When a robot's water jet stops, its outlet has to close by itself. The outlet's seat leans 28° from upright with its foot outward, and the opening in it is at most 54 mm wide and ends 30.7 mm down the slope from the hinge axis. Slots 3.3 mm wide in two cheeks, with inner faces 57.2 mm apart and 3 mm thick, can carry a hinge; they are open outward until the robot's cover closes them. The seat lies 1.2 mm behind the axis. A shelf behind the seat, 3.1 mm below the axis and from 16 to 30 mm off the middle, can limit the swing to 80°. A sill stands out from the seat 33.3 mm down the slope from the axis, and outside, the edge of a ramp passes 33.7 mm from it. The jet presses with about 1.7 N, in chlorinated, gritty water; 60,000 a year.

Weight alone must shut this flap, so it has to sink and swing freely. Acetal is heavier than water: at 56 × 32.5 × 2.4 mm, with ears and pins, the flap weighs 6.6 g in air and 1.9 g in water. On the leaning seat that is enough to close it, while the jet's 1.7 N opens it easily.

The length is caught between the opening and the sill. At 32.5 mm it laps the opening by 1.8 mm, clears the sill by 0.8 mm and passes the ramp with 1.2 mm to spare.

Pins of 2.9 mm are moulded on, so there is no separate hinge pin to fit or rust. They have 0.4 mm of play in the slots, which grit can wash through, and they reach past both cheeks. Two ears, 5.5 mm wide and 3 mm thick, stand 5.5 mm above the axis. At 80° their tips lie 3.1 mm below the axis and land on the shelf. The mould parts through the pins, so it needs no slides.

CAD program (build123d, mm):

```python
"""Outlet flap. Hinge on the x axis; it hangs along -y."""

import math
from build123d import *

ENDS = SIDES = (-1, 1)  # nose and tail; left and right
FLAP_W, FLAP_L, FLAP_T, EAR_W, EAR_L, FLAP_PIN = 56, 32.5, 2.4, 5.5, 5.5, 3  # the ears are FLAP_PIN thick, the pins 0.1 less


def lean(height, degrees=1.0):
    """How far a drafted face moves over that height."""
    return abs(height) * math.tan(math.radians(degrees))


def peg(at, d, h, draft=0.6, way=(0, 0, 1)):
    """A boss or a core pin: d across at its start, narrowing over h along way (against it, if h is negative)."""
    plane = Plane(at, z_dir=Vector(way) * math.copysign(1, h))
    return Solid.make_cone(d / 2, d / 2 - lean(h, draft), abs(h), plane) if draft else Solid.make_cylinder(d / 2, abs(h), plane)


with BuildPart() as flap:
    with BuildSketch() as blade:
        with Locations((0, FLAP_T / 2)):
            Rectangle(FLAP_W, FLAP_L + FLAP_T / 2, align=(Align.CENTER, Align.MAX))
        fillet(blade.vertices().group_by(Axis.Y)[0], 2.5)
    extrude(amount=FLAP_T / 2, both=True)
    fillet(flap.edges().filter_by(Axis.X).group_by(Axis.Y)[-1], FLAP_T / 2 - 0.05)
    with Locations(*((side * (FLAP_W - EAR_W) / 2, (EAR_L - 2) / 2) for side in SIDES)):
        Box(EAR_W, EAR_L + 2, FLAP_PIN)
    add([peg((side * FLAP_W / 2, 0, 0), FLAP_PIN - 0.1, side * 4.2, 0, (1, 0, 0)) for side in SIDES])  # moulded pins

result = flap.part
```
